A loudspeaker has to be held against the inside of a plastic hatch and sealed to it, so that the hatch acts as baffle. Your part fills the space between them.

Take the speaker's axis as datum. Its flange is 78 mm square with four holes on a 63 mm square. The cone is 70 mm across, and its paper edge stands 0.4 mm proud of the flange out to a diameter of 76. The hatch has sound holes within 36 mm of the axis. Its inner face is hollow: 42 mm to either side it comes about 1.5 mm nearer to the speaker.

The speaker weighs 180 g. Its two tags, 6 mm apart, point down, 22 mm behind the flange's front. The 2 mm leads hang in a long loop and get tugged whenever the hatch is lifted off; the tags must not feel that. The hatch may not be drilled. 120 a year.

The part is a frame with one flat face and one that follows the hatch. That curve, and 120 pieces a year, suit sintered PA12: no tool, and the curved face comes out ready for bonding.

The frame is 84 mm square with a 72 mm bore, which clears the cone and all the sound holes. It is 14 mm deep in the middle and about 12.5 at the sides. A 9.5 mm tapping screw through the speaker's flange therefore never reaches the hatch. Four 2.3 mm pilot holes on the 63 mm square take these screws.

A recess 77 mm across and 0.2 mm deep receives the paper edge, which is the gasket. In a recess of the paper's own 0.4 mm the screws wouldn't squeeze it: one sintered layer too deep, about 0.1 mm, and it would seal nothing. At 0.2 mm deep the paper stands 0.2 mm proud, and still 0.1 mm with that layer lost, so the screws always clamp it under the flange.

For the leads, a lug 16 mm wide and 4 mm thick reaches 27 mm back from the lower edge. Two 2.2 mm holes, 6 mm apart and in line with the tags, let the leads through. They are tied to the lug, so a tug ends there.

The model, in CadQuery:

```python
"""Speaker mount. Bonded inside the hatch, it seals the speaker to it: the hatch is the baffle, and the skirt, the robot's hollow lower body that it closes, is the box"""

import math
import cadquery as cq

SKIRT = [(0, 249, 249, 2.9), (80, 251, 251, 2.9), (200, 244, 245, 2.9), (325, 230, 231, 2.85), (445, 212, 211, 2.8), (560, 192, 188, 2.75),
         (675, 169, 160, 2.7), (785, 144, 131, 2.6), (860, 121, 108, 2.5), (912, 100, 90, 2.5), (950, 83, 76, 2.5)]  # z, half width, half depth, fullness
HATCH_OFF = 1.1
SPEAKER_Z = 690
SPEAKER_MOUNT, SPEAKER_MOUNT_BORE = (84, 14, 10), 72  # square, depth, corner radius
SPEAKER_TIE, SPEAKER_TIE_HOLE = (16, 4, 27), 2.2  # the lug that grips the speaker's leads: width, thickness, reach
BOND = 0.1
TAPPING_PILOT = 2.3
SPEAKER_HOLES = 63


def eased(rows, count):
    """Rows at even steps, on curves that pass through the given ones without overshoot."""
    steps = [math.hypot(b[0] - a[0], max(abs(v - u) for u, v in zip(a[1:], b[1:]))) for a, b in zip(rows, rows[1:])]
    rates = [[(v - u) / h for u, v in zip(a, b)] for a, b, h in zip(rows, rows[1:], steps)]
    slopes = [rates[0], *([2 * p * q / (p + q) if p * q > 0 else 0 for p, q in zip(a, b)] for a, b in zip(rates, rates[1:])), rates[-1]]
    out = []
    for i in range(count):
        s, k = i * sum(steps) / (count - 1), 0
        while k < len(steps) - 1 and s > steps[k]:
            s, k = s - steps[k], k + 1
        t, h = s / steps[k], steps[k]
        out.append([(1 + 2 * t) * (1 - t) ** 2 * a + t * (1 - t) ** 2 * h * p + t * t * (3 - 2 * t) * b + t * t * (t - 1) * h * q
                    for a, b, p, q in zip(rows[k], rows[k + 1], slopes[k], slopes[k + 1])])
    return out


def oval(half, depth, fullness, turn):
    """A point on a superellipse: fullness 2 is an ellipse, 4 nearly square."""
    c, s = math.cos(turn), math.sin(turn)
    r = (abs(c) ** fullness + abs(s) ** fullness) ** (-1 / fullness)
    return half * r * c, depth * r * s


def grown(rings, by):
    """Rings of points, moved outward square to their surface; the first and the last stay flat."""
    out, n = [], len(rings[0])
    for i, ring in enumerate(rings):
        under, over = rings[max(i - 1, 0)], rings[min(i + 1, len(rings) - 1)]
        row = []
        for j, p in enumerate(ring):
            before, after = (j - 1) % n, (j + 1) % n
            q = p + (ring[after] - ring[before]).cross(over[j] - under[j]).normalized() * by
            row.append(q if 0 < i < len(rings) - 1 else cq.Vector(q.x, q.y, p.z))
        out.append(row)
    return out


def loop(points):
    return cq.Wire.assembleEdges([cq.Edge.makeSpline(points, periodic=True, parameters=list(range(len(points) + 1)))])


def gown(rows, by, count):
    """A body through oval rows, grown by so much."""
    rings = [[cq.Vector(*oval(half, depth, n, (k + 0.5) * math.pi / 16), z) for k in range(32)] for z, half, depth, n in eased(rows, count)]
    return cq.Solid.makeLoft([loop(ring) for ring in grown(rings, by)])


def skirt_skin(by=0.0):
    return gown(SKIRT, by, 20)


def speaker_seat():
    """The plane of the speaker's rim, which faces the hatch."""
    body = skirt_skin(HATCH_OFF)
    ray = cq.Edge.makeLine(cq.Vector(0, 0, SPEAKER_Z), cq.Vector(0, 400, SPEAKER_Z))
    point = max((v.Center() for v in ray.intersect(body).Vertices()), key=lambda p: p.y)
    side = max(body.Faces(), key=lambda f: f.Area())
    normal = side.normalAt(point)
    normal = cq.Vector(0, normal.y, normal.z).normalized()
    return cq.Plane(point - normal * SPEAKER_MOUNT[1], (-1, 0, 0), normal)


SPEAKER_BOWL = (70, 56, 20)
SPEAKER_SHEET = 0.8
SPEAKER_PAPER = 0.4
SPEAKER_TAGS = (6, 33)
SPEAKER_TAG_DEEP = SPEAKER_BOWL[2] + 1.25

skin = skirt_skin(HATCH_OFF - BOND).moved(cq.Location(speaker_seat()).inverse)

mount = (
    cq.Workplane("XY")
    .box(SPEAKER_MOUNT[0], SPEAKER_MOUNT[0], 2 * SPEAKER_MOUNT[1], centered=(True, True, False))
    .edges("|Z").fillet(SPEAKER_MOUNT[2])
    .faces("<Z").workplane(origin=(0, 0, 0)).hole(SPEAKER_MOUNT_BORE)
)

# the leads are threaded through this lug, and tied to it
tie = (
    cq.Workplane("XZ", origin=(0, -SPEAKER_MOUNT[0] / 2, 0))
    .center(0, -SPEAKER_TIE[2] / 2 + SPEAKER_MOUNT[1] / 4)
    .rect(SPEAKER_TIE[0], SPEAKER_TIE[2] + SPEAKER_MOUNT[1] / 2)
    .extrude(SPEAKER_TIE[1])
    .edges("|Y").fillet(2)
    .faces("<Y").workplane(origin=(0, 0, -SPEAKER_SHEET - SPEAKER_TAG_DEEP))
    .rarray(SPEAKER_TAGS[0], 1, 2, 1).hole(SPEAKER_TIE_HOLE)
)

# the cone's edge is the gasket; half of it stands proud, for the flange to squeeze
gasket = cq.Workplane("XY").circle(SPEAKER_BOWL[0] / 2 + 3.5).extrude(SPEAKER_PAPER / 2)

pilots = (
    cq.Workplane("XY")
    .rarray(SPEAKER_HOLES, SPEAKER_HOLES, 2, 2)
    .circle(TAPPING_PILOT / 2)
    .extrude(2 * SPEAKER_MOUNT[1], both=True)
)

result = mount.union(tie).intersect(cq.Workplane(obj=skin)).cut(gasket).cut(pilots)
```
